- Gives fingers a hold for lifting a gel tray out of a casting box and out of a tank.
- Datum: underside of the tray (z = 0), tray centre line (y = 0).
- Joins the tray side's outer face at y = 128.5, whose top is at z = 25.
- In the tank: passes through a notch 252 mm long with its floor at z = 19. The wall's outer face is at y = 135. It should also stop the tray sliding lengthwise.
- The lid closes at z = 27, and its skirt's inner face is at y = 144.5.
- In the box: wall tops at z = 20, outer faces at y = 133.3. The tray must not hang on them.
- Load: about 7 N upward per side, when a wet film lets go.
- Salt buffer, bleach, 55 °C during casting.
- Make 600 a year.

Reach is what matters here, and the lid's skirt limits it. A width of 14.5 mm takes the lip to y = 143, which is 1.5 mm inside the skirt. Fingers then get 8 mm beyond the tank's wall and 9.7 mm beyond the box's.

It is a plain strip routed from 4 mm cast acrylic and cemented flush with the top of the tray side. Its underside is then at z = 21: 2 mm above the notch's floor and 1 mm above the box's walls, so the tray rests on its own floor in both places.

The 250 mm length leaves 1 mm at each end of the notch, which holds the tray lengthwise. Strength is no concern: 7 N at the outer edge gives 7 × 14.5 / 667 = 0.15 MPa at the joint.

CAD program (CadQuery, mm):

```python
"""Tray lip. Here y = 0 is the face cemented to the tray side and z = 0 the lip's underside: y = 128.5 and z = 21 from the brief's datum."""

import cadquery as cq

SHEET = 6
THIN = 4
TANK_W = 270
GEL_W, GEL_L = 245, 250
TRAY_W = GEL_W + 2 * SHEET
LIP_W = (TANK_W - TRAY_W) / 2 + 8  # fingers get 8 under each lip in the tank, and more in the box
length = GEL_L
height = LIP_W
thickness = THIN

result = cq.Workplane("XY").box(length, height, thickness, centered=(True, False, False))
```
